The hollow cross beam of a wood router carries cables and oil lines inside, and fitters must be able to open its ends. This part closes one end, keeps dust out and holds a hand oil pump of about 1 kg, whose lever is pushed with some 100 N. The beam's outline is 200 x 250 mm with 12 mm corners. From its centre, four M5 threads in a frame inside the beam lie on a rectangle 140 mm across and 190 mm high. The pump's two M6 screws are 84 mm apart, 5 mm above the centre, and go through a 4 mm foot. Up to two 4 mm oil tubes enter beside the pump, 46 mm across and 60 mm below the centre. Make 240 a year.

The pump settles the thickness. In 1.5 mm sheet an M6 thread would have one and a half turns; 6.35 mm plate gives six, enough for a hand-pushed lever without loose nuts inside the beam. So the cap is one flat piece of S235, cut on the laser and powder-coated.

It has the beam's own outline, 200 x 250 mm with 12 mm corners, and ends flush with no edge to catch a sleeve. Four 6.6 mm holes take the M5 screws and allow 0.8 mm for a frame that is welded slightly off.

The two M6 threads lie 84 mm apart. The oil tubes pass through a 14 mm hole, which takes a rubber grommet, so the cut edge can't chafe them.

CAD program (OpenSCAD, mm):

```openscad
// Beam cap.

$fn = 96;

PLATE_WALL = 6.35;
COVER_HOLE = 6.6;  // for the M5 screws of welded covers and panels
BEAM_TUBE = [200, 250, 8, 12];
CAP_PITCH = [140, 190];
OILER_Z = 5;
OILER_PITCH = 84;
OIL_LEAD = [46, -60];
OIL_HOLE = 14;
eps = 0.01;

function row(count, pitch) = [for (k = [0 : count - 1]) (k - (count - 1) / 2) * pitch];

function grid(along, across) = [for (x = row(2, along), y = row(2, across)) [x, y]];

module holes(points, d, depth) {
    for (p = points)
        translate([p[0], p[1], -eps])
            cylinder(d = d, h = depth + 2 * eps);
}

// A rectangle, its corners rounded.
module rounded(x, y, radius) {
    offset(r = radius)
        square([x - 2 * radius, y - 2 * radius], center = true);
}

difference() {
    linear_extrude(height = PLATE_WALL)
        rounded(BEAM_TUBE[0], BEAM_TUBE[1], BEAM_TUBE[3]);
    holes(grid(CAP_PITCH[0], CAP_PITCH[1]), COVER_HOLE, PLATE_WALL);
    holes([for (x = row(2, OILER_PITCH)) [x, OILER_Z]], 6, PLATE_WALL);
    holes([OIL_LEAD], OIL_HOLE, PLATE_WALL);
}
```
